This bracket carries a gate ram's push to the leaf. A vertical pin with an 18.04 mm spigot is fixed in it, and the ram's eye sits on that pin. The leaf's face, to which the bracket is welded, is 160 mm from the pin's axis. Measured from the eye's centre, the bracket's underside lies 35 mm down, and the ram's cover, under which it swings, ends 19 mm down. With the gate shut the bracket stands square to the ram. A fixed chin on the ram can then be as near as 26 mm ahead of the pin's axis, over 31 mm to each side of the ram. The eye is pushed or pulled horizontally with 6,300 N, always within 7° of square to the bracket. It works outdoors; 4,000 a year.

Two loads meet here. Square to the bracket, 6,300 N bends it over 160 mm; and because the eye sits 29 mm above the plate's middle, it also twists it with 183 N m. A flat S355 plate, laser-cut, takes both.

- **Thickness:** 12 mm. The top then lies 23 mm below the eye's centre, 4 mm under the cover.
- **At the leaf:** 80 mm wide, so bending is 6,300 × 160 / (12 × 80² / 6) = 79 MPa at the weld. The last 25 mm run parallel.
- **At the pin:** an 18 mm radius, widening toward the leaf. Beside the chin the half width is about 23 mm, which passes; a plain 80 mm strip would hit it.

The pin's hole is reamed to 18 mm, so the spigot is a press fit before it is welded. There is also a 10 mm hole 122 mm from the pin, on the centre line, where bending stress is lowest. Zinc plating follows once the pin is in. Zinc in the weld to the leaf would give off harmful fumes and leave the bead porous, so the last 25 mm are ground bare on all sides before welding, and painted with zinc-rich paint afterwards.

The part in FreeCAD (millimetres):

```python
"""Leaf lug: the bracket, from the pin's axis (X to the leaf, Z up). Z = 0 is its underside, 35 mm below the eye's centre."""

import math
import FreeCAD as App
import Part
from FreeCAD import Vector

LEAF_LUG = (160, 80, 12)
LEAF_TIP_R = 18
LEAF_HEEL = 25
LEAF_HOLE = (122, 10)
LEAF_SPIGOT = 18
LEAF_KNEE = (LEAF_LUG[0] - LEAF_HEEL, LEAF_LUG[1] / 2)
LEAF_FLARE = math.atan2(*LEAF_KNEE[::-1]) - math.asin(LEAF_TIP_R / math.hypot(*LEAF_KNEE))
LEAF_SIDE = [(LEAF_LUG[0], LEAF_LUG[1] / 2), LEAF_KNEE, (-LEAF_TIP_R * math.sin(LEAF_FLARE), LEAF_TIP_R * math.cos(LEAF_FLARE))]
LEAF_CORNERS = [*[(x, -y) for x, y in LEAF_SIDE[::-1]], *LEAF_SIDE]

points = [Vector(x, y, 0) for x, y in LEAF_CORNERS]
sides = Part.makePolygon(points)
tip = Part.Arc(points[-1], Vector(-LEAF_TIP_R, 0, 0), points[0]).toShape()
profile = Part.Face(Part.Wire(sides.Edges + [tip]))

lug = profile.extrude(Vector(0, 0, LEAF_LUG[2]))
lug = lug.cut(Part.makeCylinder(LEAF_SPIGOT / 2, LEAF_LUG[2]))
lug = lug.cut(Part.makeCylinder(LEAF_HOLE[1] / 2, LEAF_LUG[2], Vector(LEAF_HOLE[0], 0, 0)))

result = lug
Part.show(result)
```
